- Seals the joint between a servo motor's rear shield and the encoder housing behind it, both painted castings with bare milled faces.
- Hosed down, 0 to 40 °C ambient, warm from the motor.
- Measured from the motor's axis, both castings have the section of a cross 129 mm across, with arms 81 wide, R17 hollows and R6 outer corners. Draft and a broken edge leave the faces at the joint smaller all round: the shield's by 0.3 mm, the housing's by 0.2 mm. The housing's opening is 100 mm.
- Blind holes open under the gasket. The shield's face has 5 mm ones at (±59, ±22) and (±22, ±59), 4.4 mm ones at (±58.5, ±35), (±49.5, ±35) and (±37, ±49.5), and 9.5 mm screw counterbores at (±33.5, ±58). The housing's has 6 mm ones at (±40.3, ±40.3).
- Four M4 screws at (±54, ±30) pass through steel stop rings, 8 mm outside and 1 mm thick, which set the gap. The rings must stay with the gasket while it is handled.
- Two 3 mm dowels cross the joint at (±57, -16).
- The gasket must not show outside or hang into the opening.
- 10,000 a year.

The stop rings fix the gap at 1 mm, so thickness is the main choice. Closed-cell EPDM foam of 1.5 mm is squeezed by a third: enough to follow milled faces, and soft enough for four small screws. It is flat and has one thickness, so a steel-rule die cuts it whole.

The bore is 102 mm, so the foam stays clear of the 100 mm opening. The outline is set 0.8 mm inside the 129 mm section, which puts it 0.5 mm inside the shield's edge and 0.6 mm inside the housing's. An inset of 0.3 mm would leave the seal 0.5 mm wider, but flush with the shield's edge: squeezed, or cut a little large, the foam would show outside. Holes of 7.8 mm grip the 8 mm rings and carry them to assembly. The dowels get 3.4 mm holes.

The foam between a hole and the outside edge is 5.0 mm wide at the dowels and 5.8 mm at the rings. Over the shield's blind holes it is not squeezed, so water that cuts across them meets only 4.4 mm of tight foam at the dowels and 3.1 mm at the rings. These are sums of the strips on both sides of a hole; the band of tight foam that no hole breaks is only 2.2 mm at its narrowest, between the outside edge and the shield's holes at (±59, -22).

CAD program (CadQuery, mm):

```python
"""Housing gasket."""

import cadquery as cq

CLEARANCE = {2.5: 2.9, 3: 3.4, 4: 4.5, 5: 5.5}
BODY_W, SHOULDER, RELIEF_R, LOBE_R = 129, 40.5, 17, 6
GASKET_T = 1.5
REAR_OPENING = 100
REAR_SCREW = (54, 30)
REAR_DOWEL = (57, -16)
GASKET_INSET, GASKET_BORE = 0.8, REAR_OPENING + 2  # the shield's edge is itself 0.3 inside the section
SPACER_HOLE = 7.8


def four(x, y):
    return [(x, y), (-x, y), (-x, -y), (x, -y)]


REAR_SCREWS = four(*REAR_SCREW)
REAR_DOWELS = four(*REAR_DOWEL)[:2]


def body(height, inset=0):
    """The body's section, with a hollow at each corner for the mounting bolts' key."""
    side, shoulder = BODY_W / 2 - inset, SHOULDER - inset
    return (
        cq.Workplane("XY")
        .rect(2 * side, 2 * shoulder)
        .extrude(height)
        .union(cq.Workplane("XY").rect(2 * shoulder, 2 * side).extrude(height))
        .edges("|Z exc (<X or >X or <Y or >Y)")
        .fillet(RELIEF_R + inset)
        .edges("|Z and (<X or >X or <Y or >Y)")
        .fillet(LOBE_R - inset)
    )


gasket = (
    body(GASKET_T, GASKET_INSET)
    .faces(">Z")
    .workplane(origin=(0, 0, 0))
    .hole(GASKET_BORE)
    .pushPoints(REAR_SCREWS)
    .hole(SPACER_HOLE)
    .pushPoints(REAR_DOWELS)
    .hole(CLEARANCE[3])
)

result = gasket
```
